This cover closes the service opening in the sloping back of a kiosk's head and lets out the heat of a 30 W computer without a fan. The opening is 430 mm wide and 330 high in 1.5 mm steel. From its centre, four upright slots, 3 mm wide and 26 long, are centred 238 mm to each side, at 126 mm above and 114 below. The inside of the head's top is 183.5 mm above the centre. A cam lock goes into the cover; it needs a 19 mm hole with 16 mm flats, and its cam reaches 43 mm from the axis and turns 17 to 21 mm behind the cover's outer face. Locked, the cover must not come off, and no screw that holds it may be reached from outside. Service staff take it off by hand, indoors. Make 200 a year.

Hanging the cover removes the need for screws. Four hooks are cut in one piece with the side walls. Each has a 14 mm stem, a 10 mm drop and a 2 mm throat that slips over the 1.5 mm back, with a sloped lead-in. The cover goes in high, drops 10 mm and rests on the slots' lower ends.

The lock sits 140 mm above the centre, so the turned cam ends at 183 mm, 0.5 mm under the head's top. The cover can then rise 0.5 mm of the 10 it needs.

It is a pan of 1.5 mm DC01, 478 x 358 mm and 12 deep, laser cut, folded and powder coated. It laps the opening by 24 mm at the sides and 14 at top and bottom. Two fields of 16 slots, 60 x 5 mm, are centred 70 mm above and 100 below the middle, so air enters low and leaves high.

CAD program (FreeCAD, mm):

```python
"""Head cover. Lies on its outer face; y points down when it hangs."""

import FreeCAD as App
import Part
from FreeCAD import Vector

SHEET = 1.5
RELIEF, CORNER_LAP = 2 * SHEET + 1, SHEET + 0.4  # folded corners, from the outer faces
VENT_L, VENT_W, VENT_PITCH, VENT_GRID = 60, 5, (72, 14), (4, 4)
CUT_PLAY = 0.4
FACE_L = 490
HATCH_S, HATCH_W, HATCH_H = 305, 430, 330
COVER_W, COVER_H, COVER_D, COVER_VENTS = HATCH_W + 48, HATCH_H + 28, 12, ((0, -70), (0, 100))
HOOK_PITCH = 240
HOOK_L = 14
HOOK_D = 8
HOOK_DROP = 10
HOOK_GAP = SHEET + 0.5
LOCK_PLAY = 0.5
LOCK_D = 19
LOCK_FLATS = 16
CAM_REACH = 43
COVER_LOCK = FACE_L - SHEET - LOCK_PLAY - CAM_REACH - HATCH_S  # the cam stands under the head's top


def centred_box(width, length, height, x=0, y=0, z=0):
    """Box centred on x and y, standing on z."""
    return Part.makeBox(width, length, height, Vector(x - width / 2, y - length / 2, z))


def round_bottom(box, radius):
    """Fillet the two bottom edges that run along y."""
    bottom = box.BoundBox.ZMin + 0.01
    edges = [e for e in box.Edges if e.BoundBox.ZMax < bottom and e.BoundBox.YLength > 1]
    return box.makeFillet(radius, edges)


def channel(width, height, length):
    """Bent sheet running along y, inside radius SHEET."""
    outer = round_bottom(centred_box(width, length, height), 2 * SHEET)
    inner = round_bottom(centred_box(width - 2 * SHEET, length, height, z=SHEET), SHEET)
    return outer.cut(inner)


def pan(length, width, height):
    """Four walls folded up; the side walls lap the end walls above relieved corners."""
    sides = channel(length, height, width - 2 * RELIEF)
    ends = channel(width, height, length - 2 * RELIEF).rotated(Vector(0, 0, 0), Vector(0, 0, 1), 90)
    laps = []
    for side in (-1, 1):
        x, y = side * (length - SHEET) / 2, side * (width - SHEET) / 2
        laps.append(centred_box(SHEET, width, height - RELIEF, x=x, z=RELIEF))
        laps.append(centred_box(length - 2 * CORNER_LAP, SHEET, height - RELIEF, y=y, z=RELIEF))
    return sides.fuse(ends).multiFuse(laps)


def slot(x, y):
    """Round-ended slot along x."""
    r, half = VENT_W / 2, (VENT_L - VENT_W) / 2
    a, b = Vector(x - half, y - r, 0), Vector(x + half, y - r, 0)
    c, d = Vector(x + half, y + r, 0), Vector(x - half, y + r, 0)
    outline = Part.Wire([
        Part.LineSegment(a, b).toShape(),
        Part.Arc(b, Vector(x + half + r, y, 0), c).toShape(),
        Part.LineSegment(c, d).toShape(),
        Part.Arc(d, Vector(x - half - r, y, 0), a).toShape(),
    ])
    return Part.Face(outline).extrude(Vector(0, 0, SHEET))


def vents(place):
    """A field of slots."""
    (dx, dy), (nx, ny) = VENT_PITCH, VENT_GRID
    return Part.makeCompound([
        slot(place[0] + (i - (nx - 1) / 2) * dx, place[1] + (j - (ny - 1) / 2) * dy)
        for i in range(nx)
        for j in range(ny)
    ])


def double_d(play=0):
    flats = centred_box(LOCK_FLATS + play, 2 * LOCK_D, SHEET)
    return Part.makeCylinder((LOCK_D + play) / 2, SHEET).common(flats)


throat, back, stem = COVER_D + HOOK_GAP, COVER_D + HOOK_GAP + HOOK_D, HOOK_L / 2
hook_points = [
    (-stem, COVER_D), (stem, COVER_D), (stem, throat), (stem + HOOK_DROP / 2, throat),
    (stem + HOOK_DROP, throat + 2), (stem + HOOK_DROP, back), (-stem, back), (-stem, COVER_D),
]
hook_outline = Part.makePolygon([Vector(0, y, z) for y, z in hook_points])
hook = Part.Face(hook_outline).extrude(Vector(SHEET, 0, 0))

part = pan(COVER_W, COVER_H, COVER_D)
for x in (-COVER_W / 2, COVER_W / 2 - SHEET):
    for y in (-HOOK_PITCH / 2, HOOK_PITCH / 2):
        part = part.fuse(hook.translated(Vector(x, y, 0)))
part = part.removeSplitter()

# One field of slots lets air in low, the other lets it out high.
for place in COVER_VENTS:
    part = part.cut(vents(place))
part = part.cut(double_d(CUT_PLAY).translated(Vector(0, -COVER_LOCK, 0)))

result = part
Part.show(result)
```
